The front plate of a gauge movement holds the front pivots of two stainless shafts and carries the dial. With the pinion's axis as origin, the pinion's 1.26 mm journal passes through at (0, 0) and the sector's 0.66 mm pivot enters 0.6 mm at (9.3, 0), loaded with up to 2 N; two 2.2 mm pillars at (6.06, ±3.81) bear on the rear face and are fixed by 1.4 mm spigots 0.8 mm long, and the 0.5 mm dial lies on the front, held by two M1 x 1.5 mm screws 3.2 mm from the origin at 20 and 200 degrees. Gears turn 0.2 mm behind the plate, pliers must reach the sector's tail from 1.2 mm beyond its pivot outward, and the movement runs dry at -40 to 60 C, 3,000 a year.

The dial screws set the thickness. They reach 1.5 mm, less 0.5 mm of dial, so a 1 mm plate gives four turns of thread and lets them end flush, clear of the gears.

It is laser cut from nickel silver, in which stainless pivots can run dry. The pivot holes are reamed to 1.3 and 0.7 mm, which leaves 0.04 mm of play. The sector's pivot, with about 0.5 mm of full bearing, presses with 2 / (0.66 x 0.5) = 6 MPa.

The outline keeps 1.8 mm around the centres of the pillars and of the outer dial screw. Toward the sector it narrows to a nose that ends 1 mm past the pivot, so pliers can reach the tail.

The pillar holes are countersunk to 2.5 mm at the front for riveting, which makes the countersinks 0.55 mm deep. The spigots reach only 0.8 mm into the 1 mm plate, and would enter a 1.9 mm countersink, 0.25 mm deep, by just 0.05 mm. That leaves no metal to spread. Here they enter by 0.8 - 0.45 = 0.35 mm, which fills the countersink up to a head 1.9 mm wide and 0.25 mm high. A 1.8 mm punch reaches in to form it, and the head ends 0.3 mm below the front, so the dial lies flat. Beside the countersinks 1.8 - 1.25 = 0.55 mm of plate is left at the front. That joint needs a pull test.

CAD program (CadQuery, mm):

```python
"""Bridge."""

from math import asin, cos, degrees, radians, sin
import cadquery as cq


def polar(radius, angle):
    return cq.Vector(radius * cos(radians(angle)), radius * sin(radians(angle)), 0)


ZERO = 135
SCREW_R = 3.2
SCREW_ANGLE = 20
SCREW_D = 1
DIAL_SCREWS = [polar(SCREW_R, SCREW_ANGLE + turn) for turn in (0, 180)]
BRIDGE_T = 1
PLATE_EDGE = 1.8
PIVOT_D = 0.7
JOURNAL_D = 1.3
MODULE = 0.3
PINION_TEETH = 8
SECTOR_TEETH = 54
ARM_W = 1.8
BRIDGE_NOSE = 1  # the bridge ends so far past the sector's pivot, and leaves the sector's tail open to the pliers
CENTRES = MODULE * (PINION_TEETH + SECTOR_TEETH) / 2
ARBOR = cq.Vector(CENTRES, 0, 0)
PILLAR_D, SPIGOT_D, SINK_D = 2.2, 1.4, 2.5  # countersunk deep enough for the 0.8 mm spigots to be riveted below the dial
PILLAR_REACH, STOP_SWING = 5, 26
PILLAR_ANGLE = STOP_SWING + degrees(asin((ARM_W + PILLAR_D) / 2 / PILLAR_REACH))
PILLARS = [ARBOR - polar(PILLAR_REACH, side * PILLAR_ANGLE) for side in (-1, 1)]

bridge = (
    cq.Workplane("XY")
    .polyline([
        DIAL_SCREWS[1],
        PILLARS[1],
        cq.Vector(CENTRES + BRIDGE_NOSE - PLATE_EDGE, 0, 0),
        PILLARS[0],
        polar(SCREW_R, ZERO),
    ])
    .close()
    .offset2D(PLATE_EDGE)
    .extrude(BRIDGE_T)
    .faces(">Z")
    .workplane(origin=(0, 0, 0))
    .pushPoints([(0, 0)])
    .hole(JOURNAL_D)
    .pushPoints([ARBOR])
    .hole(PIVOT_D)
    .pushPoints(DIAL_SCREWS)
    .hole(SCREW_D)
    .pushPoints(PILLARS)
    .cskHole(SPIGOT_D, SINK_D, 90)
)

result = bridge
```
